A pool robot's filter cloth needs a flat, stiff carrier that the owner lifts out to rinse. Datum: pump axis x = y = 0, pool floor z 0, nose toward −y; mm.

- It rests on a ledge 1.3 wide at z 59.3. The tub's bore there is 236 wide, y −168 to 125, and follows the robot's rounded outline.
- Latch recesses narrow the bore to x ±100.3 between y ±67.2. A rib 1.6 wide reaches in to x 97.8 at y 25, on the right only.
- Above, at z 62.4, a wall 1.6 thick seals on it along a rounded line, x ±93.6, y −161.5 to 118. A ring 54 to 57 across seals round the motor's cup, which is 47 across.
- A pod lies above: x ±45 from z 62.7, x ±60 from z 67, apart from screw heads. These are 5.5 across and reach down to z 64.6, at x ±50, y −118, −75.5, −33, 9.5 and 52, and at x ±20, y −146 and 80.
- Polyester cloth is melted to its underside.
- Suction, not yet measured, pushes it up.
- Chlorinated water. 30,000 a year.

Between the ledge and the sealing wall there is 3.1 mm, so the frame is 3 mm thick and suction closes the last 0.1 mm. PP takes chlorinated water, is light to lift out, and lets the cloth be melted on. It is injection moulded, parted at the cloth's face. With straight walls its edge, windows and middle hole would drag in the mould, so they have 1° of draft: the plastic narrows upward from that face by 0.05 mm a side. Widths given below are those at that face.

The edge follows the tub's bore with about 0.4 mm of room and steps in at the latch recesses. A notch 6 mm wide on the right clears the rib. Turned over, the frame has its notch on the wrong side and will not go down.

The rim reaches inside the sealing line, and a ring from 49 to 69 mm across surrounds the cup, so both seals meet solid plastic. Bars 7 mm wide divide the rest into windows and support the cloth. Two long ribs at x ±68, 6 mm above the frame and outside the pod, stiffen it and give fingers a hold. Shorter cross ribs are 3 mm high.

The part in FreeCAD (millimetres):

```python
"""Sieve frame. Its underside is z = 0 here and lies at z 59.3 in the robot; x and y are the robot's."""

import math
import FreeCAD as App
import Part
from FreeCAD import Vector

DRAFT = 1
WALL = 3
SIDES = (1, -1)
PLAN = [(0, -172), (30, -168), (58, -157), (82, -140), (101, -117), (112, -91), (118, -62), (121, -30), (122, 0), (121.5, 32), (119, 62), (115, 83), (108, 100), (91, 113), (62, 123), (31, 128), (0, 129)]
RECESS_X = 102.5
RECESS_HALF = 65
SIEVE_T = 3
SIEVE_INSET = 4.2
SIEVE_BAR = 7
SIEVE_NOTCH_X, SIEVE_NOTCH_Y = RECESS_X - WALL + 0.4, RECESS_HALF + WALL - 0.3
SIEVE_XS = (34, 68)
SIEVE_YS = (-118, -62, 0, 56)
SIEVE_KEY = (97, 25)
SEAL_WALL = [(45, -161.5, 105), (93.6, -113, 24), (93.6, 101, 14), (45, 118, 200)]  # it stands all round on the sieve's rim, and the suction lifts the sieve against it
POD_HALF = 42
CUP_R = 23.5


def slope(angle):
    return math.tan(math.radians(angle))


def symmetric(half):
    """The whole outline from its right half, anticlockwise."""
    return [*half, *[(-p[0], *p[1:]) for p in reversed(half) if p[0]]]


def oblong(x0, x1, y0, y1, r=0):
    return [(x0, y0, r), (x1, y0, r), (x1, y1, r), (x0, y1, r)]


def outline(corners, grow=0, z=0):
    """A closed wire through convex, anticlockwise corners (x, y, radius), moved outward by grow."""
    points = [Vector(c[0], c[1], z) for c in corners]
    bends = []
    for k, corner in enumerate(corners):
        into = (points[k] - points[k - 1]).normalize()
        onward = (points[(k + 1) % len(points)] - points[k]).normalize()
        out = Vector(into.y + onward.y, -into.x - onward.x, 0) * (1 / (1 + into.dot(onward)))
        tip = points[k] + out * grow
        if not corner[2]:
            bends.append([tip])
            continue
        r, half = corner[2] + grow, math.acos(into.dot(onward)) / 2
        bends.append([tip - into * (r * math.tan(half)),
                      tip + (onward - into).normalize() * (r * (1 / math.cos(half) - 1)),
                      tip + onward * (r * math.tan(half))])
    edges = []
    for bend, following in zip(bends, bends[1:] + bends[:1]):
        if len(bend) > 1:
            edges.append(Part.Arc(*bend).toShape())
        edges.append(Part.LineSegment(bend[-1], following[0]).toShape())
    return Part.Wire(edges)


def flat(side):
    """The same face on a true plane, facing the same way."""
    face = Part.Face(side.OuterWire)
    u, _, v, _ = side.ParameterRange
    if face.normalAt(0, 0).dot(side.normalAt(u, v)) < 0:
        face.reverse()
    return face


def prism(*outlines):
    """A straight loft, whose flat sides are true planes."""
    sides = Part.makeLoft(list(outlines), True, True).Faces
    return Part.makeSolid(Part.makeShell([side if isinstance(side.Surface, Part.Cone) else flat(side) for side in sides]))


def drafted(corners, root, tip, grow=0, draft=DRAFT):
    """A prism that has the outline at height root and narrows toward tip."""
    return prism(outline(corners, grow, root), outline(corners, grow - abs(tip - root) * slope(draft), tip))


def both_sides(*shapes):
    return [*shapes, *[s.mirror(Vector(0, 0, 0), Vector(1, 0, 0)) for s in shapes]]


def plan(inset, z):
    """The robot's rounded outline at height z, moved inward by inset."""
    points = [Vector(x, y, z) for x, y in symmetric(PLAN)]
    ways = [(points[(k + 1) % len(points)] - p).normalize() + (p - points[k - 1]).normalize() for k, p in enumerate(points)]
    steps = [(b - a).Length for a, b in zip(points, points[1:] + points[:1])]
    moved = [p + Vector(-w.y, w.x, 0).normalize() * inset for p, w in zip(points, ways)]
    tail = len(PLAN) - 1
    steps = steps[tail:] + steps[:tail]
    curve = Part.BSplineCurve()
    curve.interpolate(Points=moved[tail:] + moved[:tail], PeriodicFlag=True,
                      Parameters=[float(sum(steps[:k])) for k in range(len(steps) + 1)])
    curve.setOrigin(9)  # the seam goes to the left side, where the notch removes it
    return Part.Wire([curve.toShape()])


def through(corners, grow=0, draft=DRAFT):
    """A prism right through the frame that has the outline at the mould's parting, z = 0, and narrows upward, or widens if draft is negative."""
    return drafted(corners, -1, SIEVE_T + 1, grow + slope(draft), draft)


def round_through(r, draft=DRAFT):
    """The same with a round outline."""
    return Part.makeCone(r + slope(draft), r - (SIEVE_T + 1) * slope(draft), SIEVE_T + 2, Vector(0, 0, -1))


key_x, key_y = SIEVE_KEY
half_bar = SIEVE_BAR / 2

# the windows widen upward, and the bars between them narrow
windows = through(symmetric(SEAL_WALL), -4.5, draft=-DRAFT)
windows = windows.cut([through(oblong(s * x - half_bar, s * x + half_bar, -200, 200)) for s in SIDES for x in SIEVE_XS])
windows = windows.cut([through(oblong(-200, 200, y - half_bar, y + half_bar)) for y in SIEVE_YS])
windows = windows.cut(round_through(CUP_R + 11))

frame = Part.makeLoft([plan(SIEVE_INSET, 0), plan(SIEVE_INSET + SIEVE_T * slope(DRAFT), SIEVE_T)], True, True)
frame = frame.cut([*both_sides(through(oblong(SIEVE_NOTCH_X, 140, -SIEVE_NOTCH_Y, SIEVE_NOTCH_Y), draft=-DRAFT)),
                   through(oblong(key_x - 0.6, 140, key_y - 3, key_y + 3, 1), draft=-DRAFT)])
frame = frame.cut([*windows.Solids, round_through(CUP_R + 1, -DRAFT)])
# stiffening ribs, which the fingers lift it by
frame = frame.fuse(both_sides(drafted(oblong(SIEVE_XS[1] - 0.8, SIEVE_XS[1] + 0.8, -133, 104), 1, SIEVE_T + 6),
                              *[drafted(oblong(POD_HALF + 4.5, SEAL_WALL[1][0] - 3, y - 0.8, y + 0.8), 1, SIEVE_T + 3) for y in SIEVE_YS[1:]]))

result = frame.removeSplitter()
Part.show(result)
```
